A round rubber belt links the front and rear axles of a toy car, 120 mm apart, so that both turn at the same speed. Design the pulley; both axles use the same one, making 10,000 a year.

The belt is 1.2 mm thick, with a free loop of 260 mm. There is no tensioner, so the pulley's size must stretch it by about a tenth.

Measure outwards from the side rail. A collar on the 2 mm plain steel axle ends at 2.7 mm, and the pulley should rest against it. The wheel's inner face is at 10 mm. A sliding shaft end comes out to 4.6 mm, with its near side 11.4 mm from the front axle's centre. The belt pulls with about 0.5 N in all and passes up to 4 mN m. Pupils stretch it on by hand.

The belt sets the diameter. On a groove floor of 14.4 mm its middle runs at 7.8 mm radius, so the path is 240 + 2 x pi x 7.8 = 289 mm, a stretch of 11 per cent.

The groove is 1.3 mm deep, just enough to sink the belt below the rim, so it stays on yet can still be rolled over the lip by hand. The rim is 17 mm across and stays well clear of the sliding shaft.

A hub stands out 2.1 mm to meet the collar and carries the belt clear of the sliding shaft's end. With the 3.6 mm rim, the pulley is 5.7 mm long and leaves 1.6 mm to the wheel. That length also gives the 1.95 mm bore a long grip on the plain axle.

It is moulded in PA6, and two slides form the groove. Both faces are dished 1.1 mm deep, which leaves a 1.4 mm web in place of a solid disc.

The part in build123d (millimetres):

```python
"""Pulley. Dished on both sides; the hub stands out toward the rail, below z = 0."""

from build123d import *

PRESS_BORE = 1.95  # pressed on to the 2 mm axle
BORE_LEAD, BORE_FLARE = 0.3, 0.18  # depth and width of the lead-in at a bore's mouth
PULLEY_D, PULLEY_W, PULLEY_LIP = 17, 3.6, 0.7
GROOVE_D, GROOVE_FLOOR = 14.4, 0.8
DISH_D, DISH_DEPTH = 12.6, 1.1
PULLEY_HUB_D, PULLEY_HUB_L, PULLEY_HUB_TAPER = 5, 2.1, 0.1


def bore(d, z0, z1):
    """A through bore along Z with a lead-in at both mouths, to be subtracted."""
    r = d / 2
    with BuildPart() as tool:
        with BuildSketch(Plane.XZ):
            Polygon((0, z0), (r + BORE_FLARE, z0), (r, z0 + BORE_LEAD), (r, z1 - BORE_LEAD), (r + BORE_FLARE, z1), (0, z1), align=None)
        revolve(axis=Axis.Z)
    return tool.part


outer, floor, dish, hub = PULLEY_D / 2, GROOVE_D / 2, DISH_D / 2, PULLEY_HUB_D / 2
middle, slope = PULLEY_W / 2, DISH_DEPTH / 2
with BuildPart() as pulley:
    with BuildSketch(Plane.XZ):
        Polygon((0, -PULLEY_HUB_L), (hub - PULLEY_HUB_TAPER, -PULLEY_HUB_L), (hub, DISH_DEPTH), (dish - slope, DISH_DEPTH), (dish + slope, 0), (outer, 0),
                (outer, PULLEY_LIP), (floor, middle - GROOVE_FLOOR / 2), (floor, middle + GROOVE_FLOOR / 2), (outer, PULLEY_W - PULLEY_LIP),
                (outer, PULLEY_W), (dish + slope, PULLEY_W), (dish - slope, PULLEY_W - DISH_DEPTH), (hub, PULLEY_W - DISH_DEPTH),
                (hub - PULLEY_HUB_TAPER, PULLEY_W), (0, PULLEY_W), align=None)
    revolve(axis=Axis.Z)
    add(bore(PRESS_BORE, -PULLEY_HUB_L, PULLEY_W), mode=Mode.SUBTRACT)

result = pulley.part
```
